We mount leg servos at a distance from a sheet-metal plate and need the supports in between, 36 a year.

From the underside of the servo's ears to the plate is 27.5 mm. An M3 × 10 screw comes through the 2.5 mm ear at one end, and an M3 × 8 through 1.5 mm sheet at the other. The supports stand in pairs, 10 mm between centres, one pair at each end of the servo and 49.5 mm apart. At half the servos a solid bracket replaces one pair. The servo's flat lead, 3.7 mm wide, has to pass between the two supports of a pair. The case is 4.5 mm from the hole centres.

A stalled servo twists the group of four with 1 N m. Both screws are driven by hand, so there must be a way to stop the support turning. Weight matters, as these ride on moving legs.

The lead sets the diameter. At 10 mm centres, 6 mm posts leave a 4 mm gap for 3.7 mm of wire; 7 mm posts would block it.

Stall torque puts 1,000 / (4 × 25.2) = 10 N sideways on each post. Held at both ends, it sees 10 × 27.5 / 2 = 138 N mm at its threaded ends, or about 7 MPa around a 3 mm thread. Acetal is ample for that, and lighter than metal.

So it is 6 mm acetal rod, turned to 27.5 mm and tapped M3 from both ends. The threads are 9 mm deep; the screws use 7.5 and 6.5 mm. The two drillings leave about 3 mm solid between them. Two flats, 5 mm across and 5 mm long, are milled at mid-length for a spanner. Bending is least there, so they cost no useful strength. The end edges are broken by 0.2 mm.

CAD program (CadQuery, mm):

```python
"""Servo post."""

import math
import cadquery as cq

M3 = 3
M3_TAP = 2.5
TAP_DEPTH = 9
RUN_OUT = 2.5
POST_D, POST_L, POST_EDGE = 6, 27.5, 0.2
POST_FLATS, FLAT_L = 5, 5  # a gripper or spanner holds a post by them while its screws are driven


def tapped_hole(depth):
    """From z = 0 down, with the drill's point."""
    drilled = depth + RUN_OUT
    point = M3_TAP / 2 / math.tan(math.radians(59))
    return (
        cq.Workplane("XZ")
        .polyline([
            (0, 0),
            (M3 / 2, 0),
            (M3 / 2, -depth),
            (M3_TAP / 2, -depth),
            (M3_TAP / 2, -drilled),
            (0, -drilled - point),
        ])
        .close()
        .revolve(360, (0, 0), (0, 1))
    )


TAPPED_HOLE = tapped_hole(TAP_DEPTH)
length = POST_L

flats = (
    cq.Workplane("XY", origin=(0, 0, length / 2))
    .pushPoints([(0, -(POST_FLATS + POST_D) / 2), (0, (POST_FLATS + POST_D) / 2)])
    .box(POST_D, POST_D, FLAT_L)
)

post = (
    cq.Workplane("XY")
    .circle(POST_D / 2)
    .extrude(length)
    .edges("%CIRCLE")
    .chamfer(POST_EDGE)
    .cut(flats)
    .cut(TAPPED_HOLE.translate((0, 0, length)))
    .cut(TAPPED_HOLE.rotate((0, 0, 0), (1, 0, 0), 180))
)

result = post
```
